- Supports the free end of a roller brush and is pulled out by hand when the brush is changed.
- Bearing: 15 mm bore, 14 mm wide; its outer face is the datum. It is fixed in its housing, and the roller must be free to grow and shrink along its axis.
- The bearing's inner ring must turn with the stub, or the stub will wear.
- Roller's end face 25 mm inboard, with a pocket 14.7 × 10.1 mm, rounded ends, 7 mm deep, and an M6 thread on the axis.
- Outboard: a 35 mm housing bore ends 3.5 mm out, and a removable safety strap crosses the axis 18.3 mm out.
- Load: half of a 3.2 kg roller and 26 N of scrubbing force, at 600 rpm.
- Water and grit; wet hands. 300 a year.

Loads are small here; sliding and pulling decide the shape. I turn the stub from stainless 304, which can live wet without a coating on the sliding fit.

The journal is 14.99 mm and has no collar at the bearing, so it slides in the ring as the roller's length changes. A sliding fit would let the ring creep. A groove 12.5 mm in diameter and 2 mm wide therefore sits at the middle of the bearing and holds a 1.5 mm O-ring. It is squeezed from 1.5 to 1.25 mm and takes the ring round.

The inner shoulder seats on the roller, and a milled tongue, 14.6 × 10 mm and 6.5 mm long, locks into the pocket. An M6 screw through a 6.6 mm bore draws them together.

Outside, a rim 26 mm across and 5 mm thick gives fingers a hold. It starts 9 mm from the bearing, clear of the housing. A counterbore 6 mm deep sinks the screw's washers and much of its head, so the strap clears them.

The model, in build123d:

```python
"""Idle stub."""

from build123d import *

SIDES = (-1, 1)  # left, right
UP = (Align.CENTER, Align.CENTER, Align.MIN)
EDGE = 0.5  # lead-in chamfers
SLIP = 0.01  # off a shaft that a bearing is pushed onto by hand
CLEAR = {3: 3.4, 4: 4.5, 5: 5.5, 6: 6.6}
CORE_L = 1090
HUB_FLANGE = 3
BRUSH_END = CORE_L / 2 + HUB_FLANGE
JOURNAL = 15
BEARING_W = 14
TONGUE_W = 10
TONGUE_SPAN = 14.6
TONGUE_L = 6.5
DRAW_SINK = 12
STUB_GAP = 0.5
GRIP_D, GRIP_T, GRIP_TOP, GRIP_SINK = 26, 5, 14, 6  # the idle stub floats in its bearing and is pulled by this rim
STUB_GROOVE_D = 12.5
STUB_GROOVE_W = 2
STUB_GROOVE = [(side * STUB_GROOVE_W - BEARING_W) / 2 for side in SIDES]
HOUSING_NOSE = 8.5
HOUSING_LIP = 3
SEAT_FLOOR = HOUSING_LIP - HOUSING_NOSE
SEAT_TOP = SEAT_FLOOR + BEARING_W
ARM_X = 564.5
STUB_X = ARM_X + SEAT_TOP  # outer face of the brush bearings
STUB_SHOULDERS = (BRUSH_END + STUB_GAP - STUB_X, BRUSH_END - STUB_X)  # of the drive stub and the idle stub


def rod(d, z0, z1, mode=Mode.ADD):
    """A cylinder on the z axis of the current places."""
    with Locations((0, 0, z0)):
        Cylinder(d / 2, z1 - z0, align=UP, mode=mode)


def bore(d, z0, z1):
    rod(d, z0, z1, Mode.SUBTRACT)


def rims(builder, d, *heights):
    """The circular edges of diameter d round the z axis at those heights."""
    circles = builder.edges().filter_by(GeomType.CIRCLE)
    return [e for e in circles if abs(2 * e.radius - d) < 0.005 and any((e.arc_center - Vector(0, 0, z)).length < 0.005 for z in heights)]


def stub_shaft(shoulder):
    """z = 0 is the bearing's outer face; the journal is pushed through it by hand, and the tongue enters the roller."""
    with BuildPart(mode=Mode.PRIVATE) as stub:
        with BuildSketch(Plane.XY.offset(shoulder)):
            SlotOverall(TONGUE_SPAN, TONGUE_W)
        extrude(amount=-TONGUE_L)
        chamfer(stub.edges().group_by(Axis.Z)[0], EDGE)
        rod(JOURNAL - SLIP, shoulder, 0)
    return stub.part


with BuildPart() as stub:
    add(stub_shaft(STUB_SHOULDERS[1]))
    bore(JOURNAL, *STUB_GROOVE)
    rod(STUB_GROOVE_D, *STUB_GROOVE)
    rod(JOURNAL - SLIP, 0, GRIP_TOP)
    rod(GRIP_D, GRIP_TOP - GRIP_T, GRIP_TOP)
    chamfer(rims(stub, GRIP_D, GRIP_TOP - GRIP_T, GRIP_TOP), EDGE)
    bore(CLEAR[6], STUB_SHOULDERS[1] - TONGUE_L, GRIP_TOP)
    bore(DRAW_SINK, GRIP_TOP - GRIP_SINK, GRIP_TOP)

result = stub.part
```
